- Base on which a circulator's condenser, with its two fans, stands in the cabinet: about 20 kg. Straps steady its top.
- Datum: the cabinet's front face and its middle.
- It rests on two cross rails, 30 wide, centred 35 and 155 behind the front. M6 bolts come up through them at 200 left and right.
- The condenser's casing reaches from 8 to 108 behind the front. Its 4.2 tapping screws enter from below at 177 left and right, 60 and 97 behind the front.
- The fins begin 10 above the casing's underside. Air that slips in below them is lost for cooling.
- Under it the floor has an opening 320 wide, from 50 to 140 behind the front, which must be covered.
- The front grille's inner face lies 1.2 behind the front.
- Indoor air; 200 a year.

One folded plate carries the condenser, covers the floor's opening and screens the gap under the fins. It is 420 mm wide, so that the bolts at 200 mm have 10 mm of sheet beyond them, and runs from 4 to 170 mm behind the front, across both rails.

Between the casing's ends its front edge is folded up 14 mm. That is 12 mm above the plate's upper face and 2 mm above the fins' lower edge, so air from the grille can't blow straight in below the fins. The fold also stiffens the edge.

A fold along the whole edge would have to stand in front of the casing, 13 mm before the fins. The fans would then draw air over it and through the 10 mm below them, which is 3300 mm2 over their length of 330 mm. So the fold is only 328 mm wide and stands between the casing's ends, 1 mm in front of the fins. That leaves a slit of about 330 mm2, a tenth, and keeps the fold off the thin fins. On both sides of it the plate runs on flat to carry the casing's ends; a slot 2 mm wide parts them from the fold.

The plate spans 90 mm between the rails. Suppose only a 100 mm strip under each end of the casing works: 100 N x 90 / 4 is 2.25 N m, and over 100 x 2² / 6 = 67 mm3 that makes 34 N/mm2. So 2 mm is enough.

Galvanised sheet, laser-cut and folded once, suits 200 a year in room air. Holes of 6.6 mm for M6 and 4.5 mm for the casing's screws give some play to line up the condenser.

The model, in build123d:

```python
"""Coil foot. x = 0 is the cabinet's middle; y = 0 lies 350 behind its front, which is toward -y; z = 0 is the plate's underside."""

import math
from build123d import *

WIDTH = 650
DEPTH = 700
POST = 50
BAY_W, BAY_D = WIDTH - 2 * POST, DEPTH - 2 * POST
RAIL = 30
EDGE_Y = (BAY_D + RAIL) / 2
CLEAR = {3: 3.4, 4: 4.5, 5: 5.5, 6: 6.6, 8: 9}  # clearance holes, ISO 273 medium
CIRCUIT_X = (-BAY_W / 4, BAY_W / 4)
LINE_U = 62.5  # the cross rails are drilled this far to either side of each CIRCUIT_X
RAIL_HOLES_X = [x + u for x in CIRCUIT_X for u in (-LINE_U, LINE_U)]
OUTER_HOLES_X = (RAIL_HOLES_X[0], RAIL_HOLES_X[-1])
COIL_RAILS_Y = (-EDGE_Y, -195)
COIL_BOLTS = [(x, y) for y in COIL_RAILS_Y for x in OUTER_HOLES_X]
FIN_L = 330
FOOT_T = 2
FIN_W, FIN_PLAY = 78, 1  # depth of the fins, and the fold's play to them and to the casing's ends
CASING_Y = -292
CASING_DEEP = 100
CASING_SCREWS = [(s * (FIN_L / 2 + 12), CASING_Y + y) for s in (-1, 1) for y in (2, 39)]


def holes(d, spots):
    """Through holes along z."""
    with Locations(*spots):
        Hole(d / 2)


def rounded_path(points, radii):
    """Straights and arcs through the corners."""
    points, edges = [Vector(p) for p in points], []
    start = points[0]
    for a, corner, b, r in zip(points, points[1:], points[2:], radii):
        back, on = (a - corner).normalized(), (b - corner).normalized()
        half = math.radians(back.get_angle(on)) / 2
        enter, leave = corner + back * (r / math.tan(half)), corner + on * (r / math.tan(half))
        edges += [Edge.make_line(start, enter), Edge.make_three_point_arc(enter, corner + (back + on).normalized() * (r / math.sin(half) - r), leave)]
        start = leave
    return edges + [Edge.make_line(start, points[-1])]


def bent_section(points, t, r):
    """Sheet of thickness t to the left of the line through the points, bent at an inside radius r."""
    points = [Vector(p) for p in points]
    ways = [(b - a).normalized() for a, b in zip(points, points[1:])]
    lefts = [Vector(-w.Y, w.X) for w in ways]
    far = [p + (a + b) * (t / (1 + a.dot(b))) for p, a, b in zip(points, lefts[:1] + lefts, lefts + lefts[-1:])]
    outside = [a.cross(b).Z > 0 for a, b in zip(ways, ways[1:])]
    ends = [Edge.make_line(points[k], far[k]) for k in (0, -1)]
    return Face(Wire(rounded_path(points, [r + t * o for o in outside]) + rounded_path(far, [r + t * (not o) for o in outside]) + ends))


def fold(plane, points, t, width):
    """A folded strip whose section lies in the plane, with an inside radius of one thickness."""
    extrude(plane * bent_section(points, t, t), amount=width / 2, both=True)


front, rear = CASING_Y - CASING_DEEP / 2 - 2 * FOOT_T, COIL_RAILS_Y[1] + RAIL / 2
lip = CASING_Y - FIN_W / 2 - FIN_PLAY - FOOT_T  # front face of the fold
notch = lip + 2 * FOOT_T - front  # as far as the bend's end
with BuildPart() as foot:
    with Locations((0, (front + rear) / 2, FOOT_T / 2)):
        Box(2 * OUTER_HOLES_X[1] + 20, rear - front, FOOT_T)
    with Locations((0, front + notch / 2, FOOT_T / 2)):  # room for the fold, with a slot at each end
        Box(FIN_L + 2 * FIN_PLAY, notch, FOOT_T, mode=Mode.SUBTRACT)
    fold(Plane.YZ, [(lip, 14), (lip, 0), (rear, 0)], FOOT_T, FIN_L - 2 * FIN_PLAY)
    holes(CLEAR[6], COIL_BOLTS)
    holes(CLEAR[4], CASING_SCREWS)

result = foot.part
```
